Lower body of a small tracked camera robot; it joins everything below the head. Datum: floor under the pan axis, x across, y rearward, z up, in mm.
- Track frames seat at x ±18, with holes at (y, z) (−19.3, 8.4), (35, 11.5), (−19.3, 25.6) and (35, 22.5).
- Battery: oval, 37.2 x 18.8, 68 long, along x through y 0, z 17; its lead leaves upward.
- Pan motor: 20 can at y 29.2, bottom z 6.2; ears' underside z 20.4, holes x ±13.2.
- Circuit board: underside z 27, hole (−6.8, −21.5).
- Deck: underside z 32.8, screw bosses (±12.9, 22.4) and (0, −28), reached from below.
- USB-C mouth: (−7.2, 43.8, 25.4).
- Switch knob: 4.3 x 4.7, slides 2 about x 3.9, z 24.2.
- Motor housings: 23.6 across, at y −35, z 17, 8 apart.
- 100 N from above; stay 3 off the floor.
- 50,000 a year.

The job is an open box with many fixed points, so I mould it in ABS. The core forms the inside. Two slides shape the sides and a third the rear panel.

Floor and side walls are about 1.6 mm. The rear wall is 1.2 mm at the top, so that a USB plug goes fully home. The battery passes through side windows that are open at the top for its lead. Beside them, a boss and a 2.2 mm peg at each end locate a track frame, so two screws a side are enough.

Hollow towers let the deck's screws enter from below and support the circuit board on top. Webs tie these towers and the pan motor's bosses to the side walls. The floor is sunk 0.3 mm under the motor's can, which leaves 0.4 mm of air there.

A shelf reaches forward to the motor housings, and its 7.6 mm tongue between them takes the front deck screw. A skid 1 mm deep stands 3.5 mm off the floor and carries the sprue's mark.

CAD program (build123d, mm):

```python
"""Tub."""

import math
from build123d import *

X, Y, Z = Vector(1, 0, 0), Vector(0, 1, 0), Vector(0, 0, 1)
SIDES = (1, -1)
FAR = 70  # reaches past any piece
DRAFT, FINE_DRAFT = 1, 0.6  # degrees; the second on deep hidden faces
WALL = 1.6
PILOT = 1.6
CLEAR = 2.3
BOSS = 4.2
WELL, TOWER = 4.2, 6.4  # bore and outside of a sunk screw's tower
GAP = 0.1  # at seams
LEAD_IN, ROOT_R = 0.3, 0.6  # chamfer at a bore's mouth, radius in a hollow's corner
MODULE = 0.8
GEAR_TEETH = 38
PINION_TEETH = 20
PINION_Y = MODULE * (GEAR_TEETH + PINION_TEETH) / 2
PAN_MOTOR_Z = 21.2
AXLE_Y = 35
AXLE_Z = 17
FRAME_X = 18
FRAME_SCREWS = [(-19.3, 8.6), (AXLE_Y, 5.5)]  # y, and how far below the axles; the pegs as far above
BODY_HALF, TUB_Z, TUB_FRONT, TUB_REAR = 17.8, 4.5, -21.3, 44
REAR_WALL = 1.2  # thin, so that a USB plug goes fully home
SKID = (4.6, 30, 1)
DECK_Z = 34.4
DECK_UNDER = DECK_Z - WALL
SHELF_Y = -26.5
APRON_Y = -31.8
TONGUE_W = 7.6
BOARD_Z = 27
BOARD_SCREW, NOSE_SCREW = (-6.8, -21.5), (0, -28)
DECK_SCREWS, TOWER_CAP = [(s * 12.9, 22.4) for s in SIDES], 2.4
USB_X = -7.2
USB_SHELL = (8.94, 3.16, 7.35)
USB_OPENING = (9.4, 3.6)
USB_Z = BOARD_Z - USB_SHELL[1] / 2
SWITCH_AT = (3.9, 38.8)
CAP_SIZE = (4.3, 4.7)
CAP_Z = 24.2
PACK_W = 37.2
PACK_T = 18.8
CAN_D = 20
CAN_OFFSET = 6
EAR_PITCH = 26.4
EAR_T = 0.8
SWITCH_TRAVEL = 2


def slope(degrees):
    return math.tan(math.radians(degrees))


def rod(at, way, d, length, draft=0):
    """A post or a hole, d across at `at`, that narrows along `way` by the draft (widens, if negative)."""
    plane = Plane(at, z_dir=way)
    return Solid.make_cone(d / 2, d / 2 - length * slope(draft), length, plane) if draft else Solid.make_cylinder(d / 2, length, plane)


def lead_in(at, way, d):
    """The chamfer at the mouth of a bore."""
    return rod(at, way, d + 2 * LEAD_IN, 2 * LEAD_IN, 45)


def pilot(at, way, depth):
    """The cored hole of a thread-forming screw."""
    return rod(at, way, PILOT + 0.05, depth, FINE_DRAFT).fuse(lead_in(at, way, PILOT - 0.1))


def rounded_floor(hollow, way):
    """A hollow with the corners of its floor, which lies toward `way`, rounded."""
    return hollow.solid().fillet(ROOT_R, hollow.faces().sort_by(Axis((0, 0, 0), way))[-1].edges())


def prism(corners, along):
    return Solid.extrude(Face(Wire.make_polygon(corners)), along)


def tub_room():
    """The hollow of the tub, open upward."""
    half, y0, y1, top = BODY_HALF - WALL, TUB_FRONT + WALL + 0.2, TUB_REAR - REAR_WALL, DECK_Z + 1
    run = (top - TUB_Z - WALL) * slope(FINE_DRAFT)
    across = prism([(run - half, -FAR, TUB_Z + WALL), (half - run, -FAR, TUB_Z + WALL), (half, -FAR, top), (-half, -FAR, top)], Y * 2 * FAR)
    along = prism([(-FAR, y0 + run, TUB_Z + WALL), (-FAR, y1 - run, TUB_Z + WALL), (-FAR, y1, top), (-FAR, y0, top)], X * 2 * FAR)
    under_motor = rod((0, PINION_Y + CAN_OFFSET, TUB_Z + WALL - 0.3), Z, CAN_D + 1, 1)
    return rounded_floor(across & along, -Z).fuse(under_motor)


def wall_tie(x, y, top):
    """The web between a post of the tub and its side wall."""
    low, run = TUB_Z + WALL / 2, (top - TUB_Z) * slope(FINE_DRAFT)
    return prism([(x, y - 1.5, top), (x, y + 1.5, top), (x, y + 1.5 + run, low), (x, y - 1.5 - run, low)], X * (math.copysign(BODY_HALF - 1, x) - x))


def pan_motor_screws():
    return [(s * EAR_PITCH / 2, PINION_Y + CAN_OFFSET) for s in SIDES]


floor, lean = TUB_Z + WALL, slope(FINE_DRAFT)
front_top = TUB_FRONT - (BOARD_Z - TUB_Z) * lean
with BuildPart() as tub:
    with BuildSketch(Plane.YZ):
        Polygon((TUB_FRONT, TUB_Z), (TUB_REAR, TUB_Z), (TUB_REAR, DECK_Z), (TUB_REAR - REAR_WALL - 0.05, DECK_Z), (TUB_REAR - REAR_WALL - 0.05, DECK_UNDER),
                (PACK_W / 2 + 0.7, DECK_UNDER), (PACK_W / 2 + 0.5, BOARD_Z), (front_top, BOARD_Z), align=None)
    extrude(amount=BODY_HALF, both=True)
    add(tub_room(), mode=Mode.SUBTRACT)
    # windows for the battery, open at the top for its lead, and bosses and pegs for the track frames
    for s in SIDES:
        with BuildSketch(Plane.YZ.offset(s * (BODY_HALF - 2.5))):
            with Locations((0, AXLE_Z)):
                SlotOverall(PACK_W + 0.4, PACK_T + 0.4)
                Rectangle(PACK_W - 4, PACK_T, align=(Align.CENTER, Align.MIN))
        extrude(amount=s * 3, mode=Mode.SUBTRACT)
        for y, drop in FRAME_SCREWS:
            z, inner = AXLE_Z - drop, BODY_HALF - 6
            with BuildSketch(Plane.XY.offset(floor - 0.5)):
                with Locations((s * (inner + 2.6), max(y, TUB_FRONT + BOSS / 2 + GAP))):
                    Rectangle(5.2, BOSS)
            extrude(amount=z + 1.9 - floor + 0.5, taper=FINE_DRAFT)
            add(rod((s * BODY_HALF, y, z), X * s, BOSS, FRAME_X - BODY_HALF))
            add(pilot((s * FRAME_X, y, z), -X * s, 5.2), mode=Mode.SUBTRACT)
            add(rod((s * BODY_HALF, y, AXLE_Z + drop), X * s, CLEAR - 0.1, 1.7, 3 * DRAFT))
    # towers for the deck's screws and bosses of the pan motor
    for x, y in DECK_SCREWS:
        add(rod((x, y, BOARD_Z), -Z, TOWER, BOARD_Z - floor + 0.5, -FINE_DRAFT))
        add(wall_tie(x, y, BOARD_Z))
    for x, y in pan_motor_screws():
        add(rod((x, y, PAN_MOTOR_Z - EAR_T), -Z, BOSS - 0.2, PAN_MOTOR_Z - floor, -FINE_DRAFT))
        add(wall_tie(x, y, PAN_MOTOR_Z - EAR_T))
        add(pilot((x, y, PAN_MOTOR_Z - EAR_T), -Z, 12), mode=Mode.SUBTRACT)
    for x, y in DECK_SCREWS:
        add(rod((x, y, BOARD_Z - TOWER_CAP), -Z, WELL, BOARD_Z, -FINE_DRAFT), mode=Mode.SUBTRACT)
        add(rod((x, y, BOARD_Z), -Z, CLEAR, 3), mode=Mode.SUBTRACT)
    with BuildSketch(Plane.XY.offset(BOARD_Z)):  # two posts carry the deck under the front of the head
        with Locations(*[(s * (BODY_HALF - 0.85), TUB_FRONT + 1.2) for s in SIDES]):
            Rectangle(1.5, 2.6)
    extrude(amount=DECK_UNDER - BOARD_Z, taper=FINE_DRAFT)
    # a shelf reaches to the motor covers, and its tongue between them takes the deck's front screw
    with BuildSketch(Plane.XY.offset(BOARD_Z)):
        for width, y in ((2 * BODY_HALF, SHELF_Y), (TONGUE_W, APRON_Y)):
            with Locations((0, y)):
                Rectangle(width, TUB_FRONT + 0.5 - y, align=(Align.CENTER, Align.MIN))
        with Locations(NOSE_SCREW):
            Circle(CLEAR / 2, mode=Mode.SUBTRACT)
    extrude(amount=-WALL)
    add(rod((*BOARD_SCREW, BOARD_Z), -Z, BOSS, 6, DRAFT))
    add(pilot((*BOARD_SCREW, BOARD_Z), -Z, 4.8), mode=Mode.SUBTRACT)
    # rear panel and skid
    with BuildSketch(Plane.XZ.offset(-TUB_REAR)):
        with Locations((USB_X, USB_Z)):
            SlotOverall(*USB_OPENING)
        with Locations((SWITCH_AT[0], CAP_Z)):
            Rectangle(CAP_SIZE[0] + SWITCH_TRAVEL + 0.6, CAP_SIZE[1] + 0.4)
    extrude(amount=2.5, mode=Mode.SUBTRACT)
    with BuildSketch(Plane.XY.offset(TUB_Z)):
        with Locations((0, TUB_REAR - 2 - SKID[1] / 2)):
            RectangleRounded(*SKID[:2], 1)
    extrude(amount=-SKID[2], taper=5)

result = tub.part
```
